A cross tube for stereo cameras sits above the top deck of a small aircraft, on two supports. Labs take the tube out and shift it sideways, so it must come loose with a hex key and a spanner, and hold firmly again.

- Tube: 10 mm outside diameter, thin-walled, with its axis level and 25 mm above the deck.
- The supports stand 24 mm to each side of the middle.
- Under each, the 2 mm deck has two 3.2 mm holes, 4 mm ahead of the tube's axis and 4 mm behind it. They can be reached from below.
- With one 100 g camera 200 mm out, a 3 g landing presses one support down with 14 N and lifts the other with 11 N.
- The hex-key screw should be the M3 x 20 that the frame already uses.

200 supports a year.

The support has to grip a thin tube without denting it and let go with one screw. I make it a slender post with a split ring on top, printed in PA12, which flexes enough for the split to close.

The post is 16 x 8 mm and 37.5 mm high. Its bore is drawn at 10.06 mm, but a print can miss that by 0.2 mm or more, so a tight one is reamed to 10.1 mm to let the tube slide when loose. A slit of 1.2 mm opens the ring upwards, and an M3 screw crosses it at 33.5 mm.

Through the full 16 mm, a 20 mm screw would only end flush with a 4 mm lock nut. A 1 mm step under the head lets it reach right through.

From below, two pilot holes of 2.3 mm, 9 mm deep, take tapping screws through the deck. The lift of 11 N is small for two of them. There is also a 10 x 5 mm opening through the post.

CAD program (CadQuery, mm):

```python
"""Boom clamp."""

import cadquery as cq

M3_CLEAR = 3.2
TAPPING_PILOT = 2.3  # for 2.9 screws in nylon
PLATE = 2
TOP_DECK_Z = 223
ROOF_Z = TOP_DECK_Z + PLATE
BOOM_Z = 250
BOOM_D = 10
CLAMP = (16, 8, 37.5)
CLAMP_SLIT = 1.2
CLAMP_SCREW_Z = 33.5
CLAMP_FIXINGS, CLAMP_STEP = (-4, 4), 1  # the step under the bolt's head lets it reach through its lock nut
UP = (True, True, False)

clamp = cq.Workplane("XY").box(*CLAMP, centered=UP).edges("|Y and >Z").fillet(0.8)

bore = cq.Workplane("XZ").center(0, BOOM_Z - ROOF_Z).circle(BOOM_D / 2 + 0.03).extrude(CLAMP[1], both=True)
slit = (
    cq.Workplane("XY")
    .box(CLAMP_SLIT, 2 * CLAMP[1], CLAMP[2], centered=UP)
    .translate((0, 0, BOOM_Z - ROOF_Z))
)
slot = cq.Workplane("XZ").center(0, 14).slot2D(10, 5).extrude(CLAMP[1], both=True)
clamp = clamp.cut(bore).cut(slit).cut(slot)

screw = cq.Workplane("YZ").center(0, CLAMP_SCREW_Z).circle(M3_CLEAR / 2 + 0.1).extrude(CLAMP[0], both=True)
step = (
    cq.Workplane("XY")
    .box(2 * CLAMP_STEP, 2 * CLAMP[1], CLAMP[0], centered=UP)
    .translate((CLAMP[0] / 2, 0, CLAMP_SCREW_Z - 3.2))
)
fixings = cq.Workplane("XY").pushPoints([(x, 0) for x in CLAMP_FIXINGS]).circle(TAPPING_PILOT / 2).extrude(9)
clamp = clamp.cut(screw).cut(step).cut(fixings)

result = clamp
```
